This housing turns with a robot's arm and encloses its swing gears in oil. Datum: swing axis; z = 0 on top of the reducer's flange.

- Reducer: 570 mm flange, 520 mm spigot above it, sixteen M12 threads at radius 272.5, in two rows of eight, 15° apart, starting at 134.5° and 314.5°.
- Gear, 504 mm across, at z = 57 to 81. Two 112 mm pinions at radius 300, at 97° and 277°, each with a 62 × 16 mm bearing at z = 33 to 49.
- Motor mounts at z = 177: 140 mm spigots, four M12 screws on 200 mm.
- Arm column on z = 120, M16 screws at (−225, −195), (−163, −195), (−123, −195), (160, −135), (205, −135), (255, −105), (−260, 130), (−205, 130), (−135, 130), (45, 130); pins at (−168, 130), (292, −35).
- A fixed 120 mm tube passes through the centre.
- Fixed stops: radius 322, z = −75, 38 kN.
- A 10 mm gauge pin sets the swing's zero: it passes radially through this housing into the fixed base, at 180° and z = −62.
- Torque 12,250 N·m; tipping 15 kN·m. 300 yearly.

The gear room, two motor towers and the column's seat make a closed, hollow shape. I cast it in ductile iron with sand cores, then mill it from below and above.

The column stands on a 32 mm deck, faced flat and tapped M16. Long M12 screws run from the deck down to the reducer's flange through solid pillars, with their heads sunk 20 mm so that the column can stand over them. Bays are cored out between the pillars to avoid heavy metal. Sixteen screws at about 70 kN hold 16 × 70 × 0.15 × 0.2725 = 46 kN·m by friction.

Each motor pad has a 140 mm bore, and the pinion bearing's seat lies on the same axis below it. That seat is 1.5 mm deeper than the bearing, so the motor alone sets the pinion's height.

A 150 mm seat in the deck takes the tube's shaft seal. Two M12 ports serve for filling and breathing. A lug hangs below the rim at the back and meets the fixed stops.

CAD program (CadQuery, mm):

```python
"""Turret drum. x points to the arm's front; z counts from the underside of the robot's base, 325 below the top of the reducer's flange."""

import math
import cadquery as cq

LINK_OFFSET = 35  # the linkage's middle plane, right of the swing axis
GAUGE_D = 10
DRAFT, STOCK, LEAD_IN = 2, 3, 1
EDGE_BREAK = 0.5  # the chamfer on cut edges that a hand meets
PITCH = {12: 1.75, 16: 2}
CLEARANCE = {12: 13.5}
COUNTERBORE = {12: 20}


def polar(radius, angle, centre=(0, 0)):
    return (centre[0] + radius * math.cos(math.radians(angle)), centre[1] + radius * math.sin(math.radians(angle)))


def ring(pcd, count, start=0):
    return [polar(pcd / 2, start + 360 * k / count) for k in range(count)]


def level(z, side=1):
    """A face square to z that looks up (side 1) or down (-1); x stays x."""
    return cq.Plane((0, 0, z), (1, 0, 0), (0, 0, side))


class Cut:
    """What is machined from one face. kind: drill, tap, ream, seat (a fitting bore), recess or face."""

    over = STOCK + 2  # how high the metal may stand above the face
    point = 0.36  # the slope of a blind hole's floor: 0.36 from a drill of 140 degrees

    def __init__(self, kind, face, d, depth=0, spots=((0, 0),), sink=(), through=False):
        self.kind = kind
        self.face = face  # its z points out of the metal
        self.d = d
        self.depth = depth
        self.spots = spots
        self.sink = sink  # a counterbore: diameter, depth
        self.through = through


def tap_drill(cut):
    """Diameter and depth of the hole under a thread."""
    return round((cut.d - PITCH[cut.d]) * 20) / 20, cut.depth + 3 * PITCH[cut.d]


def spun(points, rounded=()):
    """The solid that a closed profile of (radius, z) sweeps about z; rounded: corners of the profile, each with its fillet."""
    profile = cq.Wire.makePolygon([(r, 0, z) for r, z in points], close=True)
    for (r, z), fillet in rounded:
        corner = min(profile.Vertices(), key=lambda v: math.dist(v.toTuple(), (r, 0, z)))
        profile = profile.fillet2D(fillet, [corner])
    return cq.Solid.revolve(profile, [], 360, cq.Vector(0, 0, 0), cq.Vector(0, 0, 1))


def placed(solid, places):
    return cq.Workplane().add([solid.moved(place) for place in places])


def cutter(cut):
    """The room that one cut leaves, about the origin of its face."""
    r = cut.d / 2
    if cut.kind == "face":
        return spun([(0, 0), (r, 0), (r, cut.over), (0, cut.over)])
    if cut.kind == "seat":
        return spun([(0, 0), (r + LEAD_IN, 0), (r, -LEAD_IN), (r, -cut.depth), (0, -cut.depth)])
    mouth = [(0, 0), (r, 0)]
    if cut.sink:
        wide, deep = cut.sink
        mouth = [(0, cut.over), (wide / 2, cut.over), (wide / 2, -deep), (r, -deep)]
    if cut.through or cut.kind == "recess":
        return spun([*mouth, (r, -cut.depth), (0, -cut.depth)])
    if cut.kind == "tap":
        core, deep = tap_drill(cut)
        return spun([*mouth, (r, -cut.depth), (core / 2, -cut.depth), (core / 2, -deep), (0, -deep - 0.18 * core)])
    return spun([*mouth, (r, -cut.depth), (0, -cut.depth - cut.point * r)])


def machine(part, cuts):
    """Takes the cuts off the part."""
    for cut in cuts:
        places = [cq.Location(cut.face) * cq.Location((x, y, 0)) for x, y in cut.spots]
        part = part.cut(placed(cutter(cut), places), clean=False)
    return part


def about(centre, radius):
    """In an outline: the edge runs round this centre. Other entries are corners, (x, y, radius)."""
    return (*centre, radius, "round")


def normals(circles):
    """For each straight of an anticlockwise outline, the angle of its outward normal."""
    pairs = zip(circles, circles[1:] + circles[:1])
    return [math.atan2(b[1] - a[1], b[0] - a[0]) - math.acos((a[2] - b[2]) / math.dist(a[:2], b[:2])) for a, b in pairs]


def contour(outline, z=0, inset=0):
    """An anticlockwise outline of straights and arcs at height z, drawn in by inset."""
    ways = normals([(x, y, r if rest else 0) for x, y, r, *rest in outline])
    arcs = []
    for (x, y, r, *rest), before, after in zip(outline, ways[-1:] + ways, ways):
        turn = (after - before) % math.tau if rest else (after - before + math.pi) % math.tau - math.pi
        if not rest:
            r = math.copysign(r, turn)
            x, y = polar(-r / math.cos(turn / 2), math.degrees(before + turn / 2), (x, y))
        arcs.append([polar(r - inset, math.degrees(before + turn * f), (x, y)) for f in (0, 0.5, 1)])
    path = cq.Workplane("XY", origin=(0, 0, z)).moveTo(*arcs[-1][2])
    for start, middle, end in arcs:
        path = path.lineTo(*start).threePointArc(middle, end)
    return path.close().val()


def oblong(x0, x1, y0, y1, r):
    return [(x0, y0, r), (x1, y0, r), (x1, y1, r), (x0, y1, r)]


def slab(outline, z0, z1, edges=(0, 0), parting=0, draft=DRAFT):
    """A cast block from z0 to z1: the outline at the parting, drafted away from it, its lower and upper edge rounded."""
    wide = min(max(parting, z0), z1)
    sections = [contour(outline, z, abs(z - wide) * math.tan(math.radians(draft))) for z in sorted({z0, wide, z1})]
    block = cq.Workplane(obj=cq.Solid.makeLoft(sections, True))
    for end, r in zip(("<Z", ">Z"), edges):
        if r:
            block = block.faces(end).edges().fillet(r)
    return block.val()


def boss(radius, z0, z1, edges=(0, 0), parting=0, draft=DRAFT):
    """The same, round."""
    wide = min(max(parting, z0), z1)
    side = [(radius - abs(z - wide) * math.tan(math.radians(draft)), z) for z in sorted({z0, wide, z1})]
    rounded = [(corner, edge) for corner, edge in zip((side[0], side[-1]), edges) if edge]
    return spun([(0, z0), *side, (0, z1)], rounded)


MOTOR_PCD, MOTOR_SCREW = 200, 12
MOTOR_ANGLE = 97  # the two swing motors stand opposite each other
FLANGE_D, BODY_D, FLANGE_TOP = 570, 520, 155  # the swing reducer's case
CASE_SCREW = 12
CASE_SPOTS = [polar(272.5, side + 37.5 + 15 * k) for side in (MOTOR_ANGLE, MOTOR_ANGLE + 180) for k in range(8)]
OUTLET = 12  # the thread for used grease or oil
DOWEL_D = 12

SWING_MODULE, PINION_TEETH, WHEEL_TEETH = 4, 26, 124
SWING_CENTRES = SWING_MODULE * (PINION_TEETH + WHEEL_TEETH) / 2
BASE_FLOOR = 170
SWING_GAUGE_Z = 263
DRUM_FOOT, DRUM_PARTING, DECK, DECK_T, PAD_TOP = 278, 410, 445, 32, 502
DRUM_R, DECK_R, PAD_HALF, PAD_CLEAR, PAD_ROOF = (300, 324), 334, 132, 134, 464
CASE_TOP = BASE_FLOOR + FLANGE_TOP
MOTOR_SPOTS = [polar(SWING_CENTRES, MOTOR_ANGLE + turn) for turn in (180, 0)]


def pad_faces(z):
    """Faces at height z on the two motors' axes; y points to the swing axis."""
    return [cq.Plane((*spot, z), (way, 0, 0), (0, 0, 1)) for spot, way in zip(MOTOR_SPOTS, (1, -1))]


PAD_PLACES = [cq.Location(face) for face in pad_faces(0)]
ADAPTER_T, ADAPTER_SPIGOT, PINION_BEARING = 46, 140, (30, 62, 16)
PINION_SEAT = PINION_BEARING[2] + 1.5  # the motor locates the pinion, so the bearing under it floats
PINION_FLOOR = PAD_TOP + ADAPTER_T - 174
TUBE_SEAL = (120, 150, 12)
COLUMN_SPOTS = [(x, -LINK_OFFSET - z) for x, z in ((-225, 160), (-163, 160), (-123, 160), (160, 100), (205, 100), (255, 70), (-260, -165), (-205, -165), (-135, -165), (45, -165))]
COLUMN_DOWELS = [(-168, -LINK_OFFSET + 165), (292, -LINK_OFFSET)]
DRUM_CUTS = [
    Cut("recess", level(DRUM_FOOT, -1), FLANGE_D + 4, CASE_TOP - DRUM_FOOT - STOCK - 1),
    Cut("recess", level(CASE_TOP - STOCK - 1, -1), FLANGE_D + 4, STOCK + 1),
    Cut("seat", level(CASE_TOP, -1), BODY_D, 25),
    *[Cut("face", face, 2 * PAD_HALF - 4) for face in pad_faces(PAD_TOP)],
    *[Cut("seat", face, ADAPTER_SPIGOT, 12) for face in pad_faces(PAD_TOP)],
    *[Cut("tap", face, MOTOR_SCREW, 30, ring(MOTOR_PCD, 4, 45)) for face in pad_faces(PAD_TOP)],
    *[Cut("face", face, 92) for face in pad_faces(PINION_FLOOR)],
    *[Cut("seat", face, PINION_BEARING[1], PINION_SEAT) for face in pad_faces(PINION_FLOOR)],
    *[Cut("recess", face, 50, 2) for face in pad_faces(PINION_FLOOR - PINION_SEAT)],
    Cut("seat", level(DECK), TUBE_SEAL[1], TUBE_SEAL[2]),
    Cut("drill", level(DECK), CLEARANCE[CASE_SCREW], DECK - CASE_TOP, CASE_SPOTS, (COUNTERBORE[CASE_SCREW], 20), through=True),
    Cut("tap", level(DECK), 16, 20, COLUMN_SPOTS),
    Cut("tap", level(DECK), 12, 21, ring(360, 3, MOTOR_ANGLE + 30)),  # For the M12 eyebolts, of 340 kg each, by which a casting is hoisted
    Cut("ream", level(DECK), DOWEL_D, 16, COLUMN_DOWELS),  # for a round dowel and a diamond pin
    Cut("ream", cq.Plane((-375, 0, SWING_GAUGE_Z), (0, 1, 0), (-1, 0, 0)), GAUGE_D, 66, through=True),
]
DECK_TAPER = 2
DECK_EDGE_R = DECK_R - DECK_TAPER * (DECK - DRUM_PARTING) / (DECK + STOCK - DRUM_PARTING)
OIL_PORTS = Cut("tap", level(DECK), OUTLET, DECK_T, [(-160, 174), (160, -176)], through=True)


def tooling(z0, z1, spots):
    """Holes by which a large piece is screwed to the machine's table"""
    depth = (z1 - z0) / 2 + 1
    return [Cut("drill", level(z, side), 6.8, depth, [(x, y * side) for x, y in spots], through=True) for z, side in ((z1, 1), (z0, -1))]


DRUM_TOOLING = tooling(DRUM_PARTING, PAD_TOP + STOCK, [face.toWorldCoords((x, -112, 0)).toTuple()[:2] for face in pad_faces(PAD_TOP) for x in (-112, 112)])


def drum_body():
    shoulder = (DRUM_R[1] - 4, 350)
    side = [(0, DRUM_FOOT), (DRUM_R[0], DRUM_FOOT), shoulder, (DRUM_R[1], DRUM_PARTING), (DECK_R, DRUM_PARTING), (DECK_R - DECK_TAPER, DECK + STOCK), (0, DECK + STOCK)]
    pad = slab([(-PAD_HALF, -PAD_HALF, 34), (PAD_HALF, -PAD_HALF, 34), about((0, 0), PAD_HALF + 1)], DRUM_PARTING, PAD_TOP + STOCK, (0, 2), DRUM_PARTING)
    bulge = boss(PAD_HALF - 6, 340, DRUM_PARTING, (14, 0), DRUM_PARTING, 30)
    nub = boss(22, 331, 342, (4, 0), DRUM_PARTING, 15)
    nub_places = [cq.Location((*polar(SWING_CENTRES + 55, MOTOR_ANGLE + turn), 0)) for turn in (0, 180)]
    return (
        cq.Workplane(obj=spun(side, [(shoulder, 200)]))
        .union(placed(pad, PAD_PLACES))
        .union(placed(bulge, PAD_PLACES))
        .union(placed(nub, nub_places))  # a nub under each of those bulges
        # the lug that meets the base's stop
        .union(cq.Workplane(obj=slab(oblong(-378, -305, -27, 27, 12), 238, DECK - 2, (5, 5), DRUM_PARTING)))
    )


def drum_cores():
    """The room for the reducer's case, the wheel and the pinions"""
    flange, bore, roof = FLANGE_D / 2 - 2, BODY_D / 2, DECK - DECK_T
    middle = spun([(0, DRUM_FOOT - 35), (flange - 2, DRUM_FOOT - 35), (flange, DRUM_FOOT), (flange - 1, CASE_TOP - STOCK), (bore - 4, CASE_TOP - STOCK), (bore - 4, CASE_TOP + 22), (bore, CASE_TOP + 30), (bore, roof - 2), (bore - 2, roof), (67, roof), (65, DECK + 35), (0, DECK + 35)])
    # bays between the screws' pillars
    bay = slab([(240, -9, 5), (302, -21, 10), (302, 21, 10), (240, 9, 5)], CASE_TOP + 28, roof - 6, (6, 6), CASE_TOP + 28, 1.1)
    bay_places = [cq.Location((0, 0, 0), (0, 0, 1), MOTOR_ANGLE + side + 30 + 15 * k) for side in (0, 180) for k in range(9)]
    return (
        cq.Workplane(obj=middle)
        .union(placed(boss(ADAPTER_SPIGOT / 2 - 3, DRUM_PARTING, PAD_TOP + 35, (0, 0), DRUM_PARTING, 1.1), PAD_PLACES))
        .union(placed(boss(104, PINION_FLOOR + STOCK, PAD_ROOF, (16, 8), DRUM_PARTING), PAD_PLACES))
        .union(placed(boss(26, PINION_FLOOR - PINION_SEAT + STOCK, PINION_FLOOR + 10, (3, 0), DRUM_PARTING), PAD_PLACES))
        .union(placed(slab(oblong(-108, 108, -108, 0, 40), DRUM_PARTING + 18, PAD_ROOF - 2, (8, 8)), PAD_PLACES))
        .union(placed(bay, bay_places))
    )


def deck_land(z0, z1):
    """The deck is faced all over, up to the motor pads."""
    land = cq.Workplane("XY", origin=(0, 0, z0)).circle(DECK_R + 4).extrude(z1 - z0)
    for face in pad_faces(z0):
        land = land.cut(
            cq.Workplane(face)
            .moveTo(PAD_CLEAR, 0)
            .threePointArc((0, PAD_CLEAR), (-PAD_CLEAR, 0))
            .lineTo(-PAD_CLEAR, -PAD_CLEAR)
            .lineTo(PAD_CLEAR, -PAD_CLEAR)
            .close()
            .extrude(z1 - z0)
        )
    return land


# the chamfer round the faced deck
rim_r = round(2 * DECK_EDGE_R, 1) / 2
rim = spun([(rim_r - EDGE_BREAK - 0.3, DECK + 0.3), (rim_r + 0.3, DECK - EDGE_BREAK - 0.3), (rim_r + 0.3, DECK + 0.3)])

drum = (
    drum_body()
    .cut(drum_cores())
    .cut(deck_land(DECK, DECK + STOCK + 1))
    .cut(cq.Workplane(obj=rim).intersect(deck_land(DECK + 1 - STOCK, DECK + 1)))
)

result = machine(drum, [*DRUM_CUTS, OIL_PORTS, *DRUM_TOOLING])
```
